Upper plate of a 96-channel pipetting head. Origin: centre of its underside; z up.
- Posts, 10 mm, at (±54, ±49), entering 3 mm; M5 screws from above.
- Lead screws at (±30, ±45), each in two 6 x 17 x 6 bearings, at z 5 to 11 and 15 to 21, drawn together by a nut. Thrust 270 N each. Pulleys begin at z 27.5.
- Motor at the centre, below: 42.3 mm square, M3 on a 31 mm square, pilot 22 mm. Its 29 mm shaft must reach z 50.
- Air cylinders on top at (±55, 0): M5 on a 32.5 mm square, 12 mm rams passing down. Each presses down with 485 N.
- Rods, 8 mm, slide at (±70, ±47) in bushes 12 x 12 mm.
- Belt rollers, M4, at (21, 20) and (−21, −20).
- Carrying slide against x 79: M5 at y ±30, 4 mm pin at y 0, z 13.5.
- Front face: M3 at x 16, z 6 and x −42, z 5.
- 200 a year.

The lead screws fix the thickness. Two bearings with a 4 mm web between them, and the nuts sunk above, need everything up to z 26, and the pulleys begin at 27.5. So the plate is 27 mm thick. Each nut draws its bearings against the web, which gives the screw its axial hold.

The motor's flange must lie at z 21 for its shaft to reach z 50. A 48 x 48 mm pocket from below leaves 6 mm there for the motor's countersunk screws.

The cylinders load the plate midway between posts 98 mm apart: 485 × 98 / 4 = 11,900 N mm. Beside the pocket, with the ram's hole taken off, 41 mm of width remain, so the stress is about 2.4 MPa. The plate hardly bends, and the screws stay parallel.

Its outline is 158 x 114 mm, enough to surround rods and posts. I mill it from 6061-T6 aluminium from both sides, make the edge holes in a jig, and anodise it.

The model, in FreeCAD:

```python
"""Top plate. Heights count from the bench: the underside, the brief's z 0, lies at z 354."""

import math
import FreeCAD as App
import Part
from FreeCAD import Vector

LEFT, BACK, DOWN, UP = Vector(-1, 0, 0), Vector(0, 1, 0), Vector(0, 0, -1), Vector(0, 0, 1)
SIDES = (-1, 1)
LEAD_IN = 0.5  # chamfer of bores and shaft ends
PRESS = 0.02
BEARING_PRESS = 0.01
P_CLIP_T = 2
SLIDE_X = (79, 99)
HEAD_HALF = (79, 57)
TOP_Z = (354, 381)
LEAD_AT = (30, 45)
LEAD_WEB = (365, 369)
HEAD_POST_AT = (54, 49)
HEAD_POST_D = 10
HEAD_POST_IN = 3
ROD_AT = (70, 47)
ROD_D = 8
ROD_BUSH = (12, 12)
CYLINDER_X = 55
CYLINDER_L = 64
CYLINDER_HOLES = 16.25
RAM_D = 12
P_MOTOR_Z = 375
P_IDLER_AT = (21, 18.5)
P_IDLER_H = 19.5
P_IDLER_THROW = 1.5
NEMA17 = dict(side=42.3, holes=31, pilot=22, shaft=5, reach=29)
BEARING_706 = (6, 17, 6)
THREAD_PITCH = {2.9: 1.3, 3: 0.5, 3.5: 1.3, 4: 0.7, 4.2: 1.4, 5: 0.8, 6: 1, 8: 1.25, 10: 1.5}
CLEARANCE = {2.9: 3.4, 3: 3.4, 3.5: 4, 4: 4.5, 4.2: 4.8, 5: 5.5, 6: 6.6}
COUNTERBORE = {3: 6.5, 3.5: 8, 4: 8, 5: 9.5, 6: 11}


def corners(x, y, at=(0, 0)):
    return [(at[0] + i * x, at[1] + k * y) for k in SIDES for i in SIDES]


P_IDLERS = [(side * P_IDLER_AT[0], side * P_IDLER_AT[1]) for side in SIDES]
rams = [(side * CYLINDER_X, 0) for side in SIDES]

# Like fasteners: diameter, length, the way the shanks point, and where the heads bear.
HEAD_TOP_SCREWS = (5, 25, LEFT, [Vector(SLIDE_X[1] - 6, side * 30, sum(TOP_Z) / 2) for side in SIDES])
HEAD_DIAMOND = (4, 16, LEFT, [Vector(SLIDE_X[0] + 8, 0, sum(TOP_Z) / 2)])  # relieved in z, since a round pin lower on the slide sets the height
POST_TOP_SCREWS = (5, 30, DOWN, [Vector(x, y, TOP_Z[1] - 5.5) for x, y in corners(*HEAD_POST_AT)])
P_MOTOR_SCREWS = (3, 10, DOWN, [Vector(x, y, TOP_Z[1]) for x, y in corners(NEMA17["holes"] / 2, NEMA17["holes"] / 2)])
P_IDLER_SCREWS = (4, 25, DOWN, [Vector(x, y + math.copysign(P_IDLER_THROW, y), TOP_Z[1] + P_IDLER_H) for x, y in P_IDLERS])
CYLINDER_SCREWS = (5, 75, DOWN, [Vector(x, y, TOP_Z[1] + CYLINDER_L) for ram in rams for x, y in corners(CYLINDER_HOLES, CYLINDER_HOLES, ram)])
PLUG_SCREW = (3, 8, BACK, [Vector(16, -HEAD_HALF[1] - 2, TOP_Z[0] + 6)])
HEAD_CLIP_SCREW = (3, 8, BACK, [Vector(-42, -HEAD_HALF[1] - P_CLIP_T, TOP_Z[0] + 5)])


def block(half_x, half_y, reach, radius):
    """A box about the z axis from reach[0] to reach[1], with rounded upright edges."""
    box = Part.makeBox(2 * half_x, 2 * half_y, reach[1] - reach[0], Vector(-half_x, -half_y, reach[0]))
    upright = [e for e in box.Edges if abs(e.Vertexes[0].Z - e.Vertexes[1].Z) > 1]
    return box.makeFillet(radius, upright)


def holes(reach, d, centres):
    """Upright cylinders from reach[0] to reach[1]."""
    return [Part.makeCylinder(d / 2, reach[1] - reach[0], Vector(x, y, reach[0]), UP) for x, y in centres]


def clear(screws, deep):
    """Clearance holes for screws, with counterbores that far back from the heads' seats."""
    d, length, way, seats = screws
    tools = []
    for at in seats:
        tools.append(Part.makeCylinder(COUNTERBORE[d] / 2, deep, at - way * deep, way))
        tools.append(Part.makeCylinder(CLEARANCE[d] / 2, length, at, way))
    return tools


def clear_sunk(screws):
    """Clearance holes for screws, with their countersinks."""
    d, length, way, seats = screws
    r = CLEARANCE[d] / 2
    sink = 1.12 * d - r
    tools = []
    for at in seats:
        tools.append(Part.makeCone(1.12 * d, r, sink, at, way))
        tools.append(Part.makeCylinder(r, length - sink, at + way * sink, way))
    return tools


def tap(*sets):
    """Blind threads for screws and the drilled holes under them."""
    tools = []
    for d, length, way, seats in sets:
        pitch = THREAD_PITCH[d]
        depth = length + 2 * pitch
        for at in seats:
            tools.append(Part.makeCylinder(d / 2, depth, at, way))
            tools.append(Part.makeCylinder((d - pitch) / 2, depth + 2 * pitch, at, way))
    return tools


def tap_through(screws, through):
    """Tapped holes for screws, running so far past the tips."""
    d, length, way, seats = screws
    return [Part.makeCylinder(d / 2, length + through, at, way) for at in seats]


def ream(pins, past):
    """Tight dowel holes, which run on past the pins' tips."""
    d, length, way, seats = pins
    return [Part.makeCylinder((d - PRESS) / 2, length + past, at, way) for at in seats]


def seat(centres, z, way, d, depth, mouth=LEAD_IN):
    """Seats with a lead-in, entered at height z."""
    tools = []
    for x, y in centres:
        at = Vector(x, y, z)
        tools.append(Part.makeCone(d / 2 + mouth, d / 2, mouth, at, way))
        tools.append(Part.makeCylinder(d / 2, depth - mouth, at + way * mouth, way))
    return tools


low, top = TOP_Z
plate = block(*HEAD_HALF, TOP_Z, 3)
plate = plate.cut(block(24, 24, (low, P_MOTOR_Z), 5))

cuts = holes(TOP_Z, NEMA17["pilot"] + 0.1, [(0, 0)])
cuts += seat(corners(*LEAD_AT), low, UP, BEARING_706[1] - BEARING_PRESS, LEAD_WEB[0] - low)  # the lock nuts draw each pair of bearings against the web
cuts += seat(corners(*LEAD_AT), top, DOWN, BEARING_706[1] - BEARING_PRESS, top - LEAD_WEB[1])
cuts += holes(TOP_Z, BEARING_706[1] - 3, corners(*LEAD_AT))
cuts += seat(corners(*HEAD_POST_AT), low, UP, HEAD_POST_D, HEAD_POST_IN)
cuts += holes(TOP_Z, RAM_D + 2, rams)
cuts += holes(TOP_Z, ROD_D + 1, corners(*ROD_AT))
cuts += seat(corners(*ROD_AT), top, DOWN, *ROD_BUSH)
cuts += clear(POST_TOP_SCREWS, deep=6)
cuts += clear_sunk(P_MOTOR_SCREWS)
cuts += tap(HEAD_TOP_SCREWS, CYLINDER_SCREWS, PLUG_SCREW, HEAD_CLIP_SCREW)
cuts += tap_through(P_IDLER_SCREWS, through=1)
cuts += ream(HEAD_DIAMOND, past=1)

result = plate.cut(cuts).removeSplitter()
Part.show(result)
```
